One arm pattern has to serve all four corners of a micro quadcopter, turned over where needed: 2,000 a year, 2.2 g each at most. Datum is the motor axis, x outward.

The motor takes four M2 screws on a 9 mm circle, at 45° to x, and its shaft clip needs a 4 mm hole. A soft guard pushes onto the tip and needs something to cling to. One M2 screw at x = −43.5 clamps the arm between two plates, which reach 6.5 mm outward of it. Two solid faces are there to butt on: a bar's, from (−56.3, 0.8) to (−48.3, 4.2), and the next arm's, from (−56.3, 0.8) to (−53.3, −3.4).

Loads at the motor are 1.5 N upward and a 25 N knock sideways. The arm slides in lengthwise with the plates eased by only 0.2 mm. Carbon and glass fibre are out, as the router can't take them.

Sideways, the arm is a 37 mm cantilever from the plates' edge. Routed from 3 mm phenolic laminate and 6.9 mm wide there, it sees 25 × 37 / 24 mm³ = 39 MPa, against about 125 MPa. The shank narrows to 5.9 mm toward the motor, and the arm weighs 1.9 g. Upright it is weaker and breaks near 35 N.

One screw can't stop it turning, so the root ends in a point whose two flanks lie on the given faces. The shorter one takes 25 × 43.5 / 5.2 = 209 N, or 16 MPa. Root and holes are cut in one set-up, with the flanks held to ±0.02 mm.

A 30° ramp, 0.5 mm deep, leads the point in between the plates. Behind the tip the pad necks from 11.4 to 10.6 mm, which gives the guard its hold.

The part in FreeCAD (millimetres):

```python
"""Arm."""

import math
import FreeCAD as App
import Part
from FreeCAD import Vector

ARM_T = 3
SCREW_HOLE_D = 2.1
STACK_SQUARE = 20  # longer arm screws also carry a 20 x 20 controller stack
ARM_ANGLE = 55  # from the body's middle line
ARM_L = 43.5  # from the arm screw to the motor axis: motors 70 x 91 apart, 115 on the diagonal
QUARTERS = [(-1, -1), (-1, 1), (1, 1), (1, -1)]  # front left, front right, rear right, rear left
ARM_SCREWS = [(sx * STACK_SQUARE / 2, sy * STACK_SQUARE / 2) for sx, sy in QUARTERS]
ARM_HEADINGS = [math.degrees(math.atan2(sy * math.sin(math.radians(ARM_ANGLE)), sx * math.cos(math.radians(ARM_ANGLE)))) for sx, sy in QUARTERS]
MOTOR_CIRCLE_D = 9  # motor face: 4 x M2 on a 9 mm circle, for sizes 1103 to 1204
SHAFT_HOLE_D = 4.1
TIP_HOLE_X, TIP_HOLE_D = 6.5, 3.2
MOTOR_PAD_HALF = [(13.5, 0, 3.5), (3.5, 5.9, 2.5), (0.6, 5.1, 4), (-4.1, 6.7, 2.6)]
SHANK_HALF = [(-9.2, 2.9, 8), (-36, 3.4, 60)]
KEY_TIP = (3.8, 8.5)
KEY_WAIST = 4
BUTT_X, ROOT_HEEL = 7.2, (10.8, 3.6)  # where two roots part, and where the shank's edge begins
POINT_R, ROOT_R = 0.5, 2
ROOT = [(*KEY_TIP, ROOT_R), (KEY_WAIST / 2, 0, POINT_R), (BUTT_X, 0, POINT_R), (*ROOT_HEEL, ROOT_R)]
RAMP_H, RAMP_ANGLE = 0.5, 30  # leads the point in between the plates


def outline(corners):
    """A face bounded by straight lines with a radius at each corner."""
    points = [Vector(x, y, 0) for x, y, _ in corners]
    arcs = []
    for i, (_, _, radius) in enumerate(corners):
        point = points[i]
        back = (points[i - 1] - point).normalize()
        ahead = (points[(i + 1) % len(points)] - point).normalize()
        half_angle = back.getAngle(ahead) / 2
        reach = radius / math.tan(half_angle)
        middle = (back + ahead).normalize() * (radius / math.sin(half_angle) - radius)
        arcs.append((point + back * reach, point + middle, point + ahead * reach))
    edges = []
    for i, (start, middle, end) in enumerate(arcs):
        edges.append(Part.Arc(start, middle, end).toShape())
        edges.append(Part.LineSegment(end, arcs[(i + 1) % len(arcs)][0]).toShape())
    return Part.Face(Part.Wire(edges))


def flipped(corners):
    """The same corners on the other side of the middle line."""
    return [(x, -y, r) for x, y, r in reversed(corners)]


def arm_place(number, z=0):
    """Where an arm's motor axis lies, with +x along the arm."""
    screw = App.Placement(Vector(*ARM_SCREWS[number], z), App.Rotation(Vector(0, 0, 1), ARM_HEADINGS[number]))
    return screw * App.Placement(Vector(ARM_L, 0, 0), App.Rotation())


def on_arm(x, y, radius):
    """A corner of the rear right quarter, as its arm sees it."""
    point = arm_place(2).inverse().multVec(Vector(x, y, 0))
    return point.x, point.y, radius


def arm_blank():
    half = MOTOR_PAD_HALF + SHANK_HALF
    return outline(half + [on_arm(*corner) for corner in ROOT] + flipped(half[1:]))


blank = arm_blank()
point_x = blank.BoundBox.XMin
ramp_l = RAMP_H / math.tan(math.radians(RAMP_ANGLE))
arm = blank.extrude(Vector(0, 0, ARM_T))

holes = [(0, 0, SHAFT_HOLE_D)]
for angle in (45, 135, 225, 315):
    a = math.radians(angle)
    holes.append((MOTOR_CIRCLE_D / 2 * math.cos(a), MOTOR_CIRCLE_D / 2 * math.sin(a), SCREW_HOLE_D))
holes.append((TIP_HOLE_X, 0, TIP_HOLE_D))
holes.append((-ARM_L, 0, SCREW_HOLE_D))
for x, y, d in holes:
    arm = arm.cut(Part.makeCylinder(d / 2, ARM_T + 2, Vector(x, y, -1)))

ramp = Part.Face(Part.makePolygon([
    Vector(point_x - ramp_l, -10, ARM_T - 2 * RAMP_H),
    Vector(point_x + 2 * ramp_l, -10, ARM_T + RAMP_H),
    Vector(point_x - ramp_l, -10, ARM_T + RAMP_H),
    Vector(point_x - ramp_l, -10, ARM_T - 2 * RAMP_H),
])).extrude(Vector(0, 20, 0))
arm = arm.cut(ramp)

result = arm
Part.show(result)
```
